The last gear of a small toy car's drive turns the rear axle. Distances run along the axle from the face of its Ø2.2 mm collar.

- Sits against the collar on a knurled seat, Ø1.5 mm over the knurl and 2.2 mm long; the axle beyond is Ø1.4 mm. It must not slip.
- Meshes with a nylon pinion: 12 teeth, module 0.2, 20°, profile shift +0.4, teeth from 1.2 to 2.5 mm, centre 4.4 mm from the axle.
- Reduction at this mesh: 2.67:1.
- Beside that pinion, on the same shaft, a wheel of Ø5.6 mm turns between 0.2 and 1.2 mm.
- A housing wall stands at 2.55 mm, and a floor 3.6 mm from the axle's centre.
- Torque: 5 N·mm with the motor stalled; about 1,330 rpm at top speed.
- Greased, indoors.
- Quantity: 100,000 a year.

A reduction of 2.67 from 12 teeth gives 32. The pinion's shift is +0.4, so I give this gear −0.4, which keeps the centres at 4.4 mm. Its tip radius is then 3.31 mm, and it clears the floor by 0.29 mm.

Stall puts 5/3.2 = 1.6 N on the teeth. With a 1 mm face and a form factor of about 0.3, the root sees 1.6/(1 x 0.2 x 0.3) = 27 MPa, which acetal carries. Acetal also runs well against nylon.

The teeth alone would give a short grip on the axle, so a hub makes the bore 2.4 mm long. It is 2.7 mm across and passes the neighbouring wheel by 0.24 mm. The bore is 1.45 mm, a 0.05 mm press on the knurl, with a chamfer where it starts.

The gear is injection moulded. The gate's scar lies in a 0.4 mm deep pocket, below the face that runs beside the housing wall.

The model, in build123d:

```python
"""Axle gear. z = 0 is the toothed face beside the housing wall; the hub's end, at z = 2.4, sits against the collar."""

import math
from build123d import *

DRAFT = 1
AXLE_SEAT_D = 1.5
MODULE, SHIFT, BACKLASH, PRESSURE = 0.2, 0.4, 0.02, 20
AXLE_TEETH = 32
WHEEL_FACE = 1
GATE_R, GATE_POCKET_D, GATE_POCKET = 1.5, 0.9, 0.4
AXLE_HUB = 2.4
UP = (Align.CENTER, Align.CENTER, Align.MIN)


def post(at, d, foot, tip, draft=DRAFT):
    """A drafted post or core pin, d across at its tip."""
    wide = d / 2 + abs(tip - foot) * math.tan(math.radians(draft))
    plane = Plane((*at, foot), z_dir=(0, 0, tip - foot))
    return Solid.make_cone(wide, d / 2, abs(tip - foot), plane) if draft else Solid.make_cylinder(d / 2, abs(tip - foot), plane)


def teeth(count, shift):
    """Involute teeth, the first on +x."""
    pitch, slope = MODULE * count / 2, math.radians(PRESSURE)
    base, tip, root = pitch * math.cos(slope), pitch + MODULE * (0.95 + shift), pitch - MODULE * (1.25 - shift)
    involute = lambda a: math.tan(a) - a
    half = lambda r: (math.pi / 2 + 2 * shift * math.tan(slope) - BACKLASH / MODULE) / count + involute(slope) - involute(math.acos(min(base / r, 1)))
    spot = lambda r, a: (r * math.cos(a), r * math.sin(a))
    edges, step = [], 2 * math.pi / count
    for a in (k * step for k in range(count)):
        rise, fall = ([spot(r, a + way * half(r)) for r in (root, base, (2 * base + tip) / 3, tip)] for way in (-1, 1))
        edges += [Edge.make_line(*rise[:2]), Edge.make_three_point_arc(*rise[1:]), Edge.make_line(rise[3], fall[3]),
                  Edge.make_three_point_arc(*fall[:0:-1]), Edge.make_line(fall[1], fall[0]), Edge.make_line(fall[0], spot(root, a + step - half(root)))]
    return Face(Wire(edges))


def gate_pocket():
    """Sinks the gate's scar under a wheel's running face."""
    return post((GATE_R, 0), GATE_POCKET_D, 0, GATE_POCKET, 15)


with BuildPart() as gear:
    extrude(teeth(AXLE_TEETH, -SHIFT), WHEEL_FACE)
    Cylinder(1.35, AXLE_HUB, align=UP)
    add(gate_pocket(), mode=Mode.SUBTRACT)
    Hole(AXLE_SEAT_D / 2 - 0.025)
    chamfer(gear.edges().filter_by(GeomType.CIRCLE).group_by(Axis.Z)[-1].sort_by(SortBy.RADIUS)[0], 0.15)

result = gear.part
```
